Inside a hip drive, one stationary piece has to hold motor, gears and output bearings on a common axis. Heights are from its seat in the drive's housing.

- Seat: a recess 58.06 mm across and 0.6 deep, with six M3 screws coming from below on a 26 mm radius.
- Two ball bearings, 35 x 44 x 5, side by side from 0 to 10. The housing's floor covers their outer rings from below.
- A steel ring gear, 38.04 mm outside with a slightly larger knurled band at its lower end, from 11 to 23.5. It is pushed in from below.
- A loose steel ring, 37.8 outside, 14 bore and 0.3 thick, lies on top of the gear and must be shut in.
- Motor stator: bore 47, stack from 8.5 to 18.5.
- A 12 mm pinion enters from above. The rotor turns above 25, and from radius 20 outward slopes down to 21.
- Torque to the housing: 21 N m at peak. The motor's heat must get out.
- 4,000 a year.

Everything here is round and shares an axis, so the carrier is turned from 6061 bar. The bearing and gear seats are cut in one chucking, which keeps the gears true to the output. Aluminium also leads the stator's heat down to the foot.

The foot is 58 mm across and 5.5 mm thick, tapped for six M3 screws. At 21 N m each takes 21 / (6 x 0.026) = 135 N.

Inside, the 44 mm bearing bore ends at a shoulder at height 10, which backs the outer ring. Above it a 38 mm bore takes the gear. A lid only 0.8 mm thick, with a 14 mm hole for the pinion, shuts in the steel ring and stays 0.4 mm under the rotor.

Outside, the stator sits on a shoulder at 8.5 and is bonded over 7.7 mm of its length. Above that the carrier steps down to 42 mm. The tubular wall is thinnest, about 1.5 mm, where the stator's seat overlaps the upper bearing.

The part in build123d (millimetres):

```python
"""Stator carrier. Holds the output bearings and the ring gear inside, and the stator outside.
Its seat in the housing lies at z = 9, so a height above the seat is z - 9"""

from math import acos, cos, radians, sin, tan
from build123d import *

SEAT = -0.01
OUT_BEARING = (35, 44, 5)
OUT_BEARING_Z = 9
FLANGE_D, FLANGE_TOP, FLANGE_SCREW_R = 58, 14.5, 26      # the stator carrier's foot
STATOR = (47, 62, 10)                                    # bore, outside, stack
STATOR_Z = 17.5
RING_D = 38
RING_TOP = 32.5
LID_TOP = 33.6
THRUST_T = 0.3
THRUST_RING = (14, 37.8)
CARRIER_OUTSIDE = [(28.6, 9), (FLANGE_D / 2, 9.4), (FLANGE_D / 2, 13), (28, FLANGE_TOP), (24.3, FLANGE_TOP), (24.3, STATOR_Z), (STATOR[0] / 2 - 0.02, STATOR_Z),
                   (STATOR[0] / 2 - 0.02, 25.2), (21, 26), (21, 32.2), (19.8, LID_TOP)]
CARRIER_INSIDE = [(22.3, 9), ((OUT_BEARING[1] + SEAT) / 2, 9.3), ((OUT_BEARING[1] + SEAT) / 2, 19), (19.3, 19), (RING_D / 2, 19.6), (RING_D / 2, RING_TOP + THRUST_T),
                  (THRUST_RING[0] / 2, RING_TOP + THRUST_T), (THRUST_RING[0] / 2, LID_TOP)]


def polar(r, angle, centre=(0, 0)):
    return centre[0] + r * cos(radians(angle)), centre[1] + r * sin(radians(angle))


def rounded(points):
    """The corners of a polygon; one given as (x, y, radius) becomes the start, middle and end of its arc."""
    corners = []
    for k, (x, y, *radius) in enumerate(points):
        here = Vector(x, y)
        if not radius:
            corners.append([here])
            continue
        back, on = ((Vector(*points[n % len(points)][:2]) - here).normalized() for n in (k - 1, k + 1))
        half = acos(back.dot(on)) / 2
        reach, depth = radius[0] / tan(half), radius[0] / sin(half) - radius[0]
        corners.append([here + back * reach, here + (back + on).normalized() * depth, here + on * reach])
    return corners


def closed(runs):
    """The face inside a ring of points and three-point arcs."""
    edges = []
    for run, following in zip(runs, runs[1:] + runs[:1]):
        if len(run) == 3:
            edges.append(Edge.make_three_point_arc(*run))
        if (Vector(following[0]) - Vector(run[-1])).length > 1e-6:
            edges.append(Edge.make_line(run[-1], following[0]))
    face = Face(Wire(edges))
    return face if face.normal_at().Z > 0 else -face


def outline(points, z=0):
    return Pos(0, 0, z) * closed(rounded(points))


def turned(profile):
    """The solid of a half section (radius, height) about z."""
    return Solid.revolve(Plane.XZ * outline(profile), 360, Axis.Z)


def peg(d, z0, z1, draft=0):
    """A round post that is d across at z0 and narrows toward z1."""
    return turned([(0, z0), (d / 2, z0), (d / 2 - abs(z1 - z0) * tan(radians(draft)), z1), (0, z1)])


def cut(tool, *places):
    with Locations(*(places or [(0, 0, 0)])):
        add(tool, mode=Mode.SUBTRACT)


def ring_of(r, angles, z=0, turn=(0, 0, 0)):
    return [Location((*polar(r, angle), z), turn) for angle in angles]


with BuildPart() as carrier:
    revolve(Plane.XZ * outline(CARRIER_OUTSIDE + CARRIER_INSIDE[::-1]), Axis.Z)
    cut(peg(3, OUT_BEARING_Z, FLANGE_TOP), *ring_of(FLANGE_SCREW_R, range(0, 360, 60)))

result = carrier.part
```
